- Holds a 150 mm globe at both poles and leaves its front open.
- Datum: the globe's centre and polar axis.
- On the axis, a spacer 7.5 mm across ends 88.2 mm from the centre at each pole. An M4 screw with a 7 mm smooth head comes from outside into each spacer, tightened by hand.
- The globe slides in sideways with its spacers on.
- A 7 mm round post comes from straight below, 16° from the lower pole, and ends 89 mm from the centre. The column under it has its top face 95.5 mm from the centre.
- Fingers need at least 10 mm beside the globe.
- Loads: 100 N down on the upper pole; 50 N sideways at centre height, 91 mm from the post's line.
- Brass look, dry rooms, 2,000 a year.

One radius suits bar rolling, so the piece is a 12 x 6 mm round-edged bar at 88 mm inside radius, 13 mm clear of the globe. It sweeps 198°, which leaves about 12 mm of bar beyond each pole hole.

S355, plated with brass, is stiffer and should be cheaper than solid brass. At the post's hole, the sideways push bends the bar at 50 × 91 / 119 = 38 MPa; beside it, twist adds 50 × 91 / 106 = 43 MPa.

Flat seats are milled 0.2 mm deep inside and outside each 4.3 mm pole hole, so spacers and screw heads sit square. The inner seats run across the full width, so the globe slides in. The bar is set 0.5 mm open for this, and about 20 N closes it.

The post's hole is 7.1 mm across for brazing. It is blind, 5 mm deep, and the inner face stays whole. Holes are made after rolling so that they stay round. The pole holes are drilled; the post's hole is end-milled with a flat floor, since a drill's 2.1 mm point would break through the 1 mm of bar left under it.

The model, in OpenSCAD:

```openscad
// Arc. The poles lie on Z; the place of the stud's hole sets the tilt.

$fn = 96;
arc_fn = 180;  // for the large radii
edge_fn = 24;  // for the small edge fillets
eps = 0.01;

tilt = 16;
arc_r = 88;
arc_t = 6;
arc_edge = 1;
arc_sweep = 198;
arc_w = 12;  // front to back

// each pole hole has a flat seat on both sides
arc_hole_d = 4.3;
flat_depth = 0.2;
flat_l = 8;
flat_runout = 5;

// blind, for the brazed stud
stud_hole_d = 7.1;
stud_hole_depth = 5;

arc_outer_r = arc_r + arc_t;
inner_seat = arc_r + flat_depth;
outer_seat = arc_outer_r - flat_depth;

module arc_profile() {
    hull()
        for (r = [arc_r + arc_edge, arc_outer_r - arc_edge], side = [-1, 1])
            translate([r, side * (arc_w / 2 - arc_edge)])
                circle(r = arc_edge, $fn = edge_fn);
}

// a ball with points on its poles and equator, so that it reaches its full radius
module edge_ball() {
    rotate_extrude($fn = edge_fn)
        intersection() {
            circle(r = arc_edge, $fn = edge_fn);
            translate([0, -arc_edge])
                square([arc_edge, 2 * arc_edge]);
        }
}

module arc_end() {
    rotate([0, 0, arc_sweep / 2])
        hull()
            for (r = [arc_r + arc_edge, arc_outer_r - arc_edge], side = [-1, 1])
                translate([
                    sqrt(r * r - arc_edge * arc_edge),
                    -arc_edge,
                    side * (arc_w / 2 - arc_edge)
                ])
                    edge_ball();
}

module arc() {
    // the rounded ends take up the rest of the sweep
    body_sweep = arc_sweep - 2 * asin(arc_edge / (arc_r + arc_edge));

    rotate([90, 0, 0]) {
        rotate([0, 0, -body_sweep / 2])
            rotate_extrude(angle = body_sweep, $fn = arc_fn)
                arc_profile();
        arc_end();
        mirror([0, 1, 0])
            arc_end();
    }
}

module inner_flats() {
    rotate([90, 0, 0])
        linear_extrude(height = 2 * arc_w, center = true)
            offset(r = flat_runout)
                offset(delta = -flat_runout)
                    square([flat_l + 2 * flat_runout, 2 * inner_seat], center = true);
}

module outer_flats() {
    for (side = [-1, 1])
        translate([0, 0, side * (outer_seat + arc_t / 2)])
            cube([2 * flat_l, 2 * arc_w, arc_t], center = true);
}

module pole_holes() {
    cylinder(h = 2 * arc_outer_r, d = arc_hole_d, center = true);
}

module stud_hole() {
    rotate([0, 180 - tilt, 0])
        translate([0, 0, arc_outer_r - stud_hole_depth])
            cylinder(h = stud_hole_depth + eps, d = stud_hole_d);
}

difference() {
    arc();
    inner_flats();
    outer_flats();
    pole_holes();
    stud_hole();
}
```
